The arm of a desktop humanoid has no elbow. This part runs from the shoulder roll servo down to the hand. Datum: the roll axis, arm hanging.

- Servo: its outboard side is a flat face 5.75 mm from the axis, from 5.5 mm above it to 17.5 mm below, and 21 mm deep front to back. Leave 1 mm for the joint.
- Hand: its top wall rests on a ledge of this part, 49.5 mm below the axis. The joint there needs a flat of 7.5 × 18 mm, centred 1 mm outboard of the axis. The hand's inboard wall begins 4.75 mm inboard of the axis.
- Load: 10 g at 87 mm below the axis, in any arm position. With the hand caught, the servo stalls at 0.127 N m.
- Two to a robot, 2,000 a year.

The hand should hang on something, so that its weight presses the joint and doesn't peel it. The strip therefore ends in a hook.

It is 1 mm aluminium 5052-H32, 20 mm wide, laser-cut and bent once. The upper end starts 1.5 mm below the axis and laps the servo's side for 16 mm, down to the end of the case. Foam tape 16 × 18 mm fits there. If the hand is caught and the servo stalls, that patch sees at most 127 / 768 = 0.17 MPa.

The long leg measures 49 mm and puts the ledge at the height the hand needs. The hook is 11 mm deep outside. After the bend it keeps 9 mm of flat for the 7.5 mm joint, and it stops 1.5 mm short of the hand's inboard wall.

Bending stress in the strip at stall is at most 127 / 3.3 = 38 MPa, so it springs back.

The model, in CadQuery:

```python
"""Forearm. The origin is on the outside of its upper end, 1.5 mm below the roll axis and 7.75 mm outboard of it; x runs down and z inboard."""

import cadquery as cq

STRIP_W = 20
STRIP_T = 1
BEND_R = 1
FOREARM_L = 49
FOREARM_HOOK = 11

forearm = (
    cq.Workplane("XZ")
    .moveTo(0, 0)
    .lineTo(FOREARM_L - STRIP_T - BEND_R, 0)
    .tangentArcPoint((FOREARM_L, STRIP_T + BEND_R), relative=False)
    .lineTo(FOREARM_L, FOREARM_HOOK)
    .lineTo(FOREARM_L - STRIP_T, FOREARM_HOOK)
    .lineTo(FOREARM_L - STRIP_T, STRIP_T + BEND_R)
    .tangentArcPoint((FOREARM_L - STRIP_T - BEND_R, STRIP_T), relative=False)
    .lineTo(0, STRIP_T)
    .close()
    .extrude(STRIP_W / 2, both=True)
)

result = forearm
```
